Design the lift-out cover over a transfer cart's battery. Sixty a year.

Datum is the hatch's middle, with z = 0 at the tops of the beams that it lies on.
- Beams: inner faces at x = ±360 and y = ±390.
- Neighbouring deck plates: edges at x = ±412 and y = ±442, tops at z = 10. The hatch must lie level with them, because a 5 mm sheet covers all.
- Four ribs will be joined to its underside, running along y: 30 wide, 40 deep, 770 long, at x = ±70 and ±210.
- An insulating mat on the battery lies 49 below z = 0.

A die of 5 t may stand on any 400 mm square. The overhead crane lifts the hatch with two hooks that need a 25 mm opening each. Battery gas must not find slots to rise through; the covering sheet may close small holes.

The neighbours' level fixes 10 mm of thickness. Laser-cut S235 at 816 × 876 mm leaves 4 mm of gap all round and laps every beam by 48 mm.

Under the die, pressure is 49,050 / 400² = 0.31 MPa. The widest unsupported strip, 135 mm from an outer rib to the beam, then sees about 42 MPa. Along the ribs, 49 / 4 × (0.78 − 0.2) = 7.1 kN m gives 98 MPa if all four share equally. They won't, so I expect nearer 150. Sag is about 1 mm, and the ribs clear the mat by 9.

Two 30 mm holes take the hooks. They lie on the centreline, 278 mm either side of the middle, where the inner ribs leave 110 mm free. There are no other openings for gas, and the covering sheet closes these two. With its ribs the hatch weighs about 85 kg.

The part in FreeCAD (millimetres):

```python
"""Battery hatch."""

import FreeCAD as App
import Part
from FreeCAD import Vector

DECK_T = 10
HATCH_GAP = 2
HOOK_HOLE = 30
MAIN_X = 410  # main beams, lifting lugs and their pockets
CROSS_Y = 440  # cross beams round the battery, with 32 of room for a shackle behind its ears

BATTERY_HATCH = (-MAIN_X + HATCH_GAP, MAIN_X - HATCH_GAP, -CROSS_Y + HATCH_GAP, CROSS_Y - HATCH_GAP)
x0, x1, y0, y1 = BATTERY_HATCH

panel = Part.makeBox(x1 - x0, y1 - y0, DECK_T, Vector(x0, y0, 0))
for y in (y0 + 160, y1 - 160):
    panel = panel.cut(Part.makeCylinder(HOOK_HOLE / 2, DECK_T, Vector((x0 + x1) / 2, y, 0)))

result = panel
Part.show(result)
```
